Needed: 100,000 a year of the outer lid of a donut baker, with its handle. Datum: centre of the lid's baking face, z up, hinge toward +x; mm.

- Hot plate, 200 °C: ST3.5 screws at radius 93.5, at 60, 120, 240 and 300°, from seats at z 23 up to z 32.
- A round-tipped 12 mm finger must not reach the lower plate's lip, radius 105.8, just below z 0. The base's flange, radius 109, has its top at z −5; dough can lift the lid by 2.5.
- Hinge: x 100, z 7; knuckles at y ±32, 15 wide, up to z 14.5, but with sloped fronts that reach only z 10.6 at x 93. Round them the base has a finger guard, 87.6 wide, up to z 11, its rear face at x 112.3. Open at 96°, the lid rests on the base's plane through (x 113, z −10.6) and (115.5, −32), with 60 N.
- Lead grommet: 11 hole, 3 wall, at (90, 11, 11).
- Dial: 41 across at x 39.5, skirt at z 50.1, hub 10.2.
- Two lenses: arc of radius 82.5, ±11°, 9.4 wide. Lamp holder: ST2.9 screws at (79, ±28), z 39.5.
- Metal top panel: radius 86, 0.5 thick, crowned to radius 800, apex z 49, cut out 1.2 clear of the console; lip 1.8 deep; tabs up to 5.1 wide at 45, 75, 135, 225, 270, 285 and 315°.
- Handle load: 20 N.

One phenolic moulding can be wall, handle and insulation beside a 200 °C plate. It is compression moulded with 3 mm walls; only the grommet's hole needs a side pin.

The flange reaches a radius of 109 mm, 3.2 mm beyond the hot lip. Its edge is 7 mm above the base's flange, so the fingertip enters only 6 − √(6² − 3.5²) = 1.1 mm, or 2.3 mm when dough lifts the lid. Under the handle an apron continues that edge, because a flange there would be an undercut.

The handle is 96.5 mm wide, reaches x −142 and is cored from below, with three ribs. Its top skin would bear the load alone: 20 N × 35 mm / (95 × 3² / 6) = 5 MPa.

A raised console carries dial and lenses. The dial's well is 2.6 mm deep and leaves 2.2 mm under the skirt. An engraved arc widens over 270 degrees from off to hottest.

A groove takes the metal panel's lip, and slots pass its tabs. A cross wall separates the lid's wiring from the hinge, with notches for the knuckles. The sloped underside at the rear lies flat on the base when the lid is open.

The model, in FreeCAD:

```python
"""Upper shell."""

import FreeCAD as App
import Part
from FreeCAD import Vector
from math import cos, radians, sin, tan

WALL = 3
DRAFT = 2
GAP = 2
FLANGE_R = 109
FLANGE_T = 2.5
FLANGE_RISE = 5.5
DRUM_R, SHOULDER_R, SHOULDER_Z, BEVEL_H = 104, 95.5, 40.5, 11
CROWN_Z, DOME_R = 49, 800
HANDLE_X, HANDLE_W, HANDLE_Z, HANDLE_T, GUSSET_X = -142, 96.5, 25.5, 7, -100
CONSOLE_Z, CONSOLE_W, NOSE_X, NOSE_R, FLANK_X, FLANK_R, REAR_X = 50.5, 93, 6.5, 100, 76, 115, 120.5
HOOD_X, HOOD_Z = 113.5, 21.5  # the hood's rear face, and its rear wall's lower edge
DECK_Z = -10.6
DECK_X = 113
SLOPE_X = 115.5
HEEL_Z = -32
HINGE_X, HINGE_Z, LID_OPEN = 100, 7, 96  # well forward and high, so that the open lid's weight stays over the feet
SPLASH_X, SPLASH_T = 90.2, 2.5  # the wall between the lid's wiring and the hinge
HANDLE_RIBS, RIB_PITCH = 3, 22
APRON_T = 2.2  # the wall under the handle that carries the flange's edge on, over the hot plate's lip
SLEEVE_Z = 11
SLEEVE_Y = 11
GROMMET_HOLE = 11
INSERT_R, INSERT_T, INSERT_LIP, INSERT_GAP = 86, 0.5, 1.8, 1.2
TAB_ANGLES = (45, 75, 135, 225, 285, 315)
TAB_W = 5.1
EARTH_TAB_ANGLE = 270
KNOB_X = 39.5
KNOB_D = 41
WELL_DEPTH = 2.6  # leaves 2.2 under the knob for tolerances and the travel of the shaft's thread
SCALE_R, SCALE_WIDTHS, DIAL_TURN = 26, (1.1, 1.8, 2.8), 270
LENS_R = 82.5
LENS_W = 9.4
LENS_ARC = 11
HOLDER_SCREWS = [(79, 28), (79, -28)]
HOLDER_Z = 39.5
BOSS_R = 93.5
BOSS_ANGLES = (60, 120, 240, 300)
BOSS_H = 23
LUG_Y = 32
LUG_W = 6.5
FORK_W = 4
KNUCKLE_R = 5
FORK_Y = (LUG_W + FORK_W) / 2 + 0.3
SLOPE = tan(radians(DRAFT))
ORIGIN, UP = Vector(0, 0, 0), Vector(0, 0, 1)


def polar(r, angle, z=0):
    return Vector(r * cos(radians(angle)), r * sin(radians(angle)), z)


def toward(p, q, distance):
    """The point at a distance from p in the direction of q."""
    return p + (q - p).normalize() * distance


def meeting(p, r1, q, r2):
    """Where the circles around p and q meet, on the right as seen from p to q."""
    d = p.distanceToPoint(q)
    along = (r1**2 - r2**2 + d**2) / (2 * d)
    across = (r1**2 - along**2) ** 0.5
    u = (q - p).normalize()
    return p + u * along + Vector(u.y, -u.x, 0) * across


# The centres of the console's nose, of its flank and of the rounded corner where the two meet
NOSE = Vector(NOSE_X + NOSE_R, 0, 0)
FLANK = Vector(FLANK_X, CONSOLE_W / 2 - FLANK_R, 0)
TURN = meeting(NOSE, NOSE_R - 11, FLANK, FLANK_R - 11)


def rounded(points, radius, chosen=lambda v: True):
    """The edges of a flat polygon with its chosen corners rounded."""
    corners = []
    for before, corner, after in zip(points[-1:] + points[:-1], points, points[1:] + points[:1]):
        if chosen(corner):
            u, v = (before - corner).normalize(), (after - corner).normalize()
            half = u.getAngle(v) / 2
            back = radius / tan(half)
            middle = corner + (u + v).normalize() * (radius / sin(half) - radius)
            corners.append((corner + u * back, middle, corner + v * back))
        else:
            corners.append((corner,))
    edges = []
    for corner, after in zip(corners, corners[1:] + corners[:1]):
        if len(corner) == 3:
            edges.append(Part.Arc(*corner).toShape())
        edges.append(Part.makeLine(corner[-1], after[0]))
    return edges


def outline(first, points, centres, last, z=0):
    """A flat wire at height z, symmetric about the x axis, with arcs around the centres and lines where there is none.

    The arcs that join its two halves cross the axis at first and last.
    """

    def flipped(items):
        return [p if p is None else Vector(p.x, -p.y, p.z) for p in reversed(items)]

    middles = [
        c if c is None else toward(c, (a + b) * 0.5, c.distanceToPoint(a))
        for a, b, c in zip(points, points[1:], centres)
    ]
    middles = middles + [last] + flipped(middles) + [first]
    points = points + flipped(points)
    lift = Vector(0, 0, z)
    edges = []
    for a, m, b in zip(points, middles, points[1:] + points[:1]):
        if m is None:
            edges.append(Part.makeLine(a + lift, b + lift))
        else:
            edges.append(Part.Arc(a + lift, m + lift, b + lift).toShape())
    return Part.Wire(edges)


def top_edges(solid):
    return max(solid.Faces, key=lambda f: f.CenterOfMass.z).Edges


def cones(points, r1, r2, height):
    """Upright cones that stand on the points."""
    return Part.makeCompound([Part.makeCone(r1, r2, height, point) for point in points])


def block(x1, x2, width, radius, z1, z2, taper):
    """A drafted block with rounded corners."""

    def plan(z):
        inset = (z - z1) * tan(radians(taper))
        a, b, w = x1 + inset, x2 - inset, width / 2 - inset
        corners = [Vector(a, -w, z), Vector(b, -w, z), Vector(b, w, z), Vector(a, w, z)]
        return Part.Wire(rounded(corners, radius - inset))

    return Part.makeLoft([plan(z1), plan(z2)], True, True)


def dome_z(r, drop=0):
    return CROWN_Z - DOME_R + ((DOME_R - drop) ** 2 - r**2) ** 0.5


def dome(drop):
    """The sphere of the lid's crown, smaller by drop."""
    return Part.makeSphere(DOME_R - drop, Vector(0, 0, CROWN_Z - DOME_R), Vector(-1, 0, 0))


def console_plan(z=CONSOLE_Z, grow=0, corner=7.5):
    """The console's outline at height z: a bowed nose and two curved flanks that run on into the hinge hood."""
    grow += (CONSOLE_Z - z) * SLOPE
    w = CONSOLE_W / 2 + grow
    rear = REAR_X + grow
    points = [
        toward(NOSE, TURN, NOSE_R + grow),
        toward(FLANK, TURN, FLANK_R + grow),
        Vector(FLANK_X, w, 0),
        Vector(rear - corner, w, 0),
        Vector(rear, w - corner, 0),
    ]
    centres = [TURN, FLANK, None, Vector(rear - corner, w - corner, 0)]
    return outline(Vector(NOSE_X - grow, 0, 0), points, centres, None, z)


def console(inset=0):
    top = CONSOLE_Z - inset
    plans = [console_plan(GAP, -inset), console_plan(top, -inset, 7.5 - (top - GAP) * SLOPE)]
    return Part.makeLoft(plans, True, True)


def insert_plan(grow=0):
    gap = INSERT_GAP - grow
    tip = meeting(FLANK, FLANK_R + INSERT_GAP + 4, ORIGIN, INSERT_R - 4)
    points = [
        toward(ORIGIN, tip, INSERT_R + grow),
        toward(FLANK, tip, FLANK_R + gap),
        toward(FLANK, TURN, FLANK_R + gap),
        toward(NOSE, TURN, NOSE_R + gap),
    ]
    first, last = Vector(-INSERT_R - grow, 0, 0), Vector(NOSE_X - gap, 0, 0)
    return Part.Face(outline(first, points, [tip, FLANK, TURN], last))


def lens_plan(z, width):
    """The lenses' curved slot at height z."""
    r1, r2 = LENS_R - width / 2, LENS_R + width / 2
    cap1 = polar(LENS_R, -LENS_ARC, z) + polar(width / 2, -LENS_ARC - 90)
    cap2 = polar(LENS_R, LENS_ARC, z) + polar(width / 2, LENS_ARC + 90)
    a, b = polar(r1, -LENS_ARC, z), polar(r2, -LENS_ARC, z)
    c, d = polar(r2, LENS_ARC, z), polar(r1, LENS_ARC, z)
    arcs = [
        Part.Arc(a, cap1, b),
        Part.Arc(b, Vector(r2, 0, z), c),
        Part.Arc(c, cap2, d),
        Part.Arc(d, Vector(r1, 0, z), a),
    ]
    return Part.Face(Part.Wire([arc.toShape() for arc in arcs]))


def lid_drum(inset=0):
    """The round body of the shell from the split upward: flange, wall and bevel. With inset, the room inside it."""
    foot = (DRUM_R - inset, GAP + FLANGE_RISE)
    knee = (DRUM_R - inset - (SHOULDER_Z - BEVEL_H) * SLOPE, SHOULDER_Z - BEVEL_H - 0.3 * inset)
    shoulder = (SHOULDER_R - 0.6 * inset, SHOULDER_Z - 0.85 * inset)
    flange = [(foot[0] + FLANGE_RISE * SLOPE, GAP)] if inset else [(FLANGE_R, GAP), (FLANGE_R - 0.1, GAP + FLANGE_T)]
    seat, middle, crown = [Vector(r, 0, dome_z(r, INSERT_T + inset)) for r in (INSERT_R + 1, INSERT_R / 2, 0)]
    points = [Vector(x, 0, z) for x, z in [(0, GAP), *flange, foot, knee, shoulder]] + [seat, crown]
    profile = rounded(points, 1.2, lambda v: v.x > seat.x + 1 and v.z > GAP + 1 + inset * 4)
    profile[-2] = Part.Arc(seat, middle, crown).toShape()  # the crown is domed
    return Part.Face(Part.Wire(profile)).revolve(ORIGIN, UP, 360)


def stop_z(x):
    """The underside of the lid's rear projection. With the lid open it lies flat on the slope of the hinge block."""
    c, s = cos(radians(LID_OPEN)), sin(radians(LID_OPEN))
    (ax, az), (bx, bz) = [
        (HINGE_X + (px - HINGE_X) * c - (pz - HINGE_Z) * s, HINGE_Z + (px - HINGE_X) * s + (pz - HINGE_Z) * c)
        for px, pz in ((DECK_X, DECK_Z), (SLOPE_X, HEEL_Z))
    ]
    return az + (x - ax) * (bz - az) / (bx - ax)


def under_lid():
    """What lies below the upper shell's lower edge, which rises under the handle and behind the hinge."""
    handle_z, root = HANDLE_Z - HANDLE_T, HOOD_X + (HOOD_Z - 6) * SLOPE
    points = [(-200, -40), (200, -40), (200, stop_z(200)), (root, stop_z(root)), (HOOD_X - 4 * SLOPE, GAP),
              (GUSSET_X, GAP), (GUSSET_X - 7, handle_z), (-200, handle_z)]
    side = rounded(
        [Vector(x, -200, z) for x, z in points],
        4,
        lambda v: v.z < GAP + 1 and HINGE_X < v.x < REAR_X or v.z > GAP + 1 and HANDLE_X < v.x < 0,
    )
    return Part.Face(Part.Wire(side)).extrude(Vector(0, 400, 0))


roof = CONSOLE_Z - WALL
handle = block(HANDLE_X, HANDLE_X / 2, HANDLE_W, 8, GAP, HANDLE_Z, DRAFT)
handle = handle.makeFillet(1.5, top_edges(handle))
hood = console()
hood = hood.makeChamfer(2.2, top_edges(hood))

# the handle, hood and rear projection are cored from below
pockets = block(HANDLE_X + WALL, HANDLE_X / 2 - WALL, HANDLE_W - 2 * WALL, 8 - WALL, GAP, HANDLE_Z - WALL, 1)
for k in range(HANDLE_RIBS):
    y = (k - (HANDLE_RIBS - 1) / 2) * RIB_PITCH
    pockets = pockets.cut(Part.makeBox(-HANDLE_X, 2, 3, Vector(1.5 * HANDLE_X, y - 1, HANDLE_Z - WALL - 3)))
pockets = pockets.cut(Part.makeCone(DRUM_R - 0.5, DRUM_R, CONSOLE_Z))
for front, rear, top in (
    (SPLASH_X + SPLASH_T, HOOD_X - 2.5, roof),
    (HOOD_X - 12, HOOD_X + 4, HOOD_Z),
):  # the hood's cheeks straddle the guard
    pockets = pockets.fuse(block(front, rear, CONSOLE_W - 2.6, 2, GAP, top, DRAFT))
pockets = pockets.fuse(block(REAR_X - 6.5, REAR_X - 1.9, CONSOLE_W - 8, 1.5, HOOD_Z - 1, roof, 1))
pockets = pockets.removeSplitter()

# drafted like the handle's pocket, which it hangs in
high = HANDLE_Z - WALL / 2 - GAP
apron = Part.makePolygon([
    Vector(FLANGE_R - APRON_T, 0, GAP),
    Vector(FLANGE_R, 0, GAP),
    Vector(FLANGE_R + high * SLOPE / 2, 0, GAP + high),
    Vector(FLANGE_R - APRON_T - high * SLOPE / 2, 0, GAP + high),
    Vector(FLANGE_R - APRON_T, 0, GAP),
])
apron = Part.Face(apron).revolve(ORIGIN, UP, 360).common(
    Part.makeBox(FLANGE_R + WALL, HANDLE_W - WALL, HANDLE_Z, Vector(-FLANGE_R - WALL, -(HANDLE_W - WALL) / 2, 0))
)

behind = Part.makeBox(100, 400, 400, Vector(0, -200, -200))
behind = behind.rotated(ORIGIN, Vector(0, 1, 0), -1).translated(Vector(SPLASH_X, 0, GAP))
room = console(WALL).fuse(lid_drum(WALL)).cut(behind).removeSplitter()

# for the plate's screws
boss_feet = [polar(BOSS_R, angle, BOSS_H) for angle in BOSS_ANGLES]
bosses = cones(boss_feet, 4.8, 5.3, 20).cut(cones(boss_feet, 1.55, 1.4, 11)).common(lid_drum(WALL / 2))

# takes the insert's lip
groove = (
    insert_plan(0.25)
    .extrude(UP * CONSOLE_Z)
    .cut(insert_plan(-3 * INSERT_T).extrude(UP * CONSOLE_Z))
    .cut(dome(INSERT_LIP))
)

shell = handle.fuse(hood).cut(under_lid()).fuse(lid_drum()).cut(room).cut(pockets).cut(groove)

# in the splash wall, a hole takes the leads' grommet and two notches clear the hinges
notch_h = HINGE_Z + KNUCKLE_R + 1
notch_w = 2 * FORK_Y + FORK_W + 2.6
notch_top = notch_w - 2 * notch_h / tan(radians(87))
x = SPLASH_X - 2
shell = shell.cut(
    Part.makeCylinder(GROMMET_HOLE / 2, SPLASH_T + 4, Vector(x, SLEEVE_Y, SLEEVE_Z), Vector(1, 0, 0))
)
for y in (-LUG_Y, LUG_Y):
    notch = Part.makePolygon([
        Vector(x, y - notch_w / 2, 0),
        Vector(x, y + notch_w / 2, 0),
        Vector(x, y + notch_top / 2, notch_h),
        Vector(x, y - notch_top / 2, notch_h),
        Vector(x, y - notch_w / 2, 0),
    ])
    shell = shell.cut(Part.Face(notch).extrude(Vector(SPLASH_T + 4, 0, 0)))

slot = Part.makeBox(
    1.3, TAB_W + 0.5, 6, Vector(INSERT_R - 0.5 - 1.3 / 2, -(TAB_W + 0.5) / 2, dome_z(INSERT_R, 2) - 3)
)
for angle in (*TAB_ANGLES, EARTH_TAB_ANGLE):
    shell = shell.cut(slot.rotated(ORIGIN, UP, angle))
shell = shell.fuse(bosses).fuse(apron)

# Bosses for the lamp holder's screws
holder_feet = [Vector(x, y, HOLDER_Z) for x, y in HOLDER_SCREWS]
shell = shell.fuse(cones(holder_feet, 3.4, 3.7, roof - HOLDER_Z + 1)).cut(cones(holder_feet, 1.25, 1.15, 8.5))

# The knob's well and the window of the lenses
well_h = WELL_DEPTH - 0.5
well_z = CONSOLE_Z - WELL_DEPTH
shell = (
    shell.fuse(Part.makeCone(KNOB_D / 2 + 2, KNOB_D / 2 + 3, well_h, Vector(KNOB_X, 0, roof - well_h)))
    .cut(Part.makeCylinder((KNOB_D + 1.6) / 2, WELL_DEPTH, Vector(KNOB_X, 0, well_z)))
    .cut(Part.makeCylinder(12 / 2, WELL_DEPTH + WALL, Vector(KNOB_X, 0, well_z - WALL)))
)
shell = shell.cut(lens_plan(roof, LENS_W + 0.4).extrude(UP * WALL)).removeSplitter()
rim = []
for edge in shell.Edges:
    centre = edge.CenterOfMass
    if 70 < centre.x < 95 and abs(centre.y) < 25 and abs(centre.z - CONSOLE_Z) < 0.1:
        rim.append(edge)
shell = shell.makeChamfer(0.6, rim)

# The scale: an engraved arc that widens clockwise from off to hottest
marks = [-90 - DIAL_TURN * k / 2 for k in range(3)]
knob = Vector(KNOB_X, 0, CONSOLE_Z)
outer = [knob + polar(SCALE_R, a) for a in marks]
inner = [knob + polar(SCALE_R - wide, a) for a, wide in zip(marks, SCALE_WIDTHS)]
scale = Part.Wire([
    Part.Arc(*outer).toShape(),
    Part.makeLine(outer[2], inner[2]),
    Part.Arc(inner[2], inner[1], inner[0]).toShape(),
    Part.makeLine(inner[0], outer[0]),
])
scale = Part.Face(scale).extrude(Vector(0, 0, -0.4))

result = shell.cut(scale)
Part.show(result)
```
